Design one hand knob to serve three places on a microphone stand, three per stand, so 90,000 a year. In each place it turns a standard M6 hexagon-head bolt, 10 mm across flats with a 4 mm head. The bolts are 25, 30 and 35 mm long.

In two places the bolt's tip presses on a clamp shoe, and the knob stays at least 5 mm clear of the part it is screwed into. In the third, the knob's own face bears on a plastic ear with a 6.6 mm hole and squeezes it with about 420 N.

Users tighten it with finger and thumb, to about 0.5 N m, often with damp hands. It is knocked about in transport.

One moulding for all three bolt lengths means one tool. I mould PA6 over the bolt's head, and the hexagon carries the torque, so there is no glue or press fit to slip.

The knob is 25 mm across and 17 mm high. At 0.5 N m the fingers need 0.5 / 0.0125 = 40 N at the rim. The top is a smooth dome with no corners to catch.

A smooth rim would be too slippery for damp hands. Finger and thumb take 20 N each, and at a friction of about 0.3 each would have to press with 20 / 0.3 = 67 N, more than many people can pinch. So the rim has twelve flutes, 4 mm wide and 1 mm deep, that run up from the face and out through the dome. The flank that a fingertip pushes on rises 1 mm in 2 mm, and holds (0.5 + 0.3) / (1 - 0.5 × 0.3) = 0.94 of the press on it. Such flanks make up 2 mm of every 6.5 mm of rim. With three tenths of the press on them and the rest on the plain rim, 20 / (0.3 × 0.94 + 0.7 × 0.3) = 41 N is enough. That counts on the skin lifting off the flanks behind as the finger pushes. If it pressed evenly on those too, they would help it slip, by (0.5 - 0.3) / (1 + 0.5 × 0.3) = 0.17 of the press on them, and it would take 20 / (0.3 × 0.94 + 0.4 × 0.3 - 0.3 × 0.17) = 57 N. Trying the first mouldings with damp hands will show where between the two it lies. The flutes have 1° of draft, so that the mould draws off upward, and leave at least 1.4 mm of wall.

The head's underside sits 9 mm above the knob's face, on a boss 10.8 mm across. Where the knob squeezes the ear, that boss takes the bolt's pull: 420 N on about 57 mm², or 7 MPa.

A solid knob would sink and cool slowly, so a ring 7.5 mm deep is cored out from below, leaving a 2.4 mm wall at the rim, between the flutes, and round the bolt. Boss and rim end in one plane.

The part in CadQuery (millimetres):

```python
"""Knob. Moulded over the head of an M6 hexagon bolt, whose shank points to -z."""

import math

import cadquery as cq

M6 = 6
NUT_AF = 10
KNOB_D, KNOB_H, KNOB_WALL, KNOB_SEAT = 25, 17, 2.4, 9
FLUTES, FLUTE_R, FLUTE_DEPTH, FLUTE_DRAFT = 12, 2.8, 1, 1  # 4 mm wide at the rim
CLIP_BOLT_L = 30


def make_hex_bolt(length):
    head = cq.Workplane("XY").polygon(6, NUT_AF / math.cos(math.radians(30))).extrude(4)
    shank = cq.Workplane("XY").circle(M6 / 2).extrude(-length)
    return head.union(shank)


r, boss = KNOB_D / 2, M6 / 2 + KNOB_WALL
dome_r = r - 0.1
dome_z = KNOB_H - dome_r
dome_mid = dome_r * math.sqrt(0.5)

knob = (
    cq.Workplane("XZ")
    .moveTo(0, 0)
    .lineTo(r, 0)
    .lineTo(dome_r, dome_z)
    .threePointArc((dome_mid, dome_z + dome_mid), (0, KNOB_H))
    .close()
    .revolve(360, (0, 0, 0), (0, 1, 0))
)

groove = (
    cq.Workplane("XZ")
    .polyline([
        (boss, 0),
        (r - KNOB_WALL, 0),
        (r - KNOB_WALL - 0.4, KNOB_SEAT - 1.5),
        (boss + 0.3, KNOB_SEAT - 1.5),
    ])
    .close()
    .revolve(360, (0, 0, 0), (0, 1, 0))
    .faces(">Z")
    .edges()
    .fillet(1)
)

# The flutes widen upward, the way the mould draws off
flute = cq.Solid.makeCone(FLUTE_R, FLUTE_R + KNOB_H * math.tan(math.radians(FLUTE_DRAFT)), KNOB_H)
flutes = (
    cq.Workplane("XY")
    .polarArray(r - FLUTE_DEPTH + FLUTE_R, 180 / FLUTES, 360, FLUTES)
    .eachpoint(lambda place: flute.moved(place))
)

result = knob.cut(flutes).cut(groove).cut(make_hex_bolt(CLIP_BOLT_L).translate((0, 0, KNOB_SEAT)))
```
